Two of these hold a specimen slide on a microscope's stage.

- Datum: the axis of the clip's screw, and the stage's top.
- Seat: a round boss, 6 mm across, 3.0 mm above the stage, with a 2.2 mm screw.
- Slide: glass, 1.2 mm thick. Its near edge is 3.7 mm from the screw and its far edge 29.7 mm.
- Force on the slide: 0.5 to 2 N. It should act near the slide's middle line or beyond, so that the slide lies flat.
- A child pushes the slide in from the far side with one hand, thousands of times. Nothing may scratch fingers or glass.
- Dry rooms, damp fingers.
- 100,000 a year.

A low force that hardly changes with slide thickness needs a long, thin spring. I choose 301 stainless strip, 0.3 mm thick and 6 mm wide, which needs no plating. A progressive die pierces, bends and cuts it, and tumbling takes off the burrs.

From the screw the strip runs flat for 4 mm, then slopes down by 3 and by 10 degrees, and touches the glass about 25 mm out. The last 4.5 mm turn up by 35 degrees, so that a slide lifts the clip as it enters. The bends have a 2.5 mm inner radius, over eight thicknesses, which spares the hard strip. The tip's corners are rounded to 1.5 mm.

These are the angles on a slide; the die bends the clip further. With about 23 mm free beyond the screw head, the stiffness is 3EI/L³ = 0.6 N/mm, so 2.1 mm of extra bend gives about 1.3 N.

The screw hole is 2.4 mm. A small slot lies near the bend over the glass.

The model, in CadQuery:

```python
"""Clip. The origin lies on the screw's axis at the clip's underside, 3.0 mm above the stage's top; the tip points to -Y."""

import math

import cadquery as cq

small_clear = 2.4
clip_w = 6
clip_t = 0.3
clip_bend_r = 2.5
clip_tip_r = 1.5
clip_slot = (1.6, 4, 21.5)
clip_legs = [(4, 0), (14.5, -3), (7, -10), (4.5, 35)]  # length and slope, from the screw to the tip

# centreline of the strip, with an arc at each bend
x, y = -clip_legs[0][0], 0
spine = cq.Workplane("YZ", origin=(0, 0, clip_t / 2)).moveTo(clip_w / 2, 0)
for (_, slope), (length, next_slope) in zip(clip_legs, clip_legs[1:]):
    a, b = math.radians(slope), math.radians(next_slope)
    setback = (clip_bend_r + clip_t / 2) * math.tan(abs(b - a) / 2)
    spine = spine.lineTo(x + setback * math.cos(a), y - setback * math.sin(a)).tangentArcPoint(
        (x - setback * math.cos(b), y + setback * math.sin(b)), relative=False
    )
    x, y = x - length * math.cos(b), y + length * math.sin(b)
spine = spine.lineTo(x, y)

strip = (
    cq.Workplane("XZ", origin=(0, clip_w / 2, clip_t / 2))
    .rect(clip_w, clip_t)
    .sweep(spine)
)

plan = (
    cq.Workplane("XY")
    .moveTo(-clip_w / 2, 0)
    .threePointArc((0, clip_w / 2), (clip_w / 2, 0))
    .lineTo(clip_w / 2, x)
    .lineTo(-clip_w / 2, x)
    .close()
    .extrude(5, both=True)
    .edges("|Z")
    .edges("<Y")
    .fillet(clip_tip_r)
)
screw_hole = cq.Workplane("XY").circle(small_clear / 2).extrude(5, both=True)
slot = (
    cq.Workplane("XY")
    .center(0, -clip_slot[2])
    .slot2D(clip_slot[1], clip_slot[0], 90)
    .extrude(5, both=True)
)

result = strip.intersect(plan).cut(screw_hole).cut(slot)
```
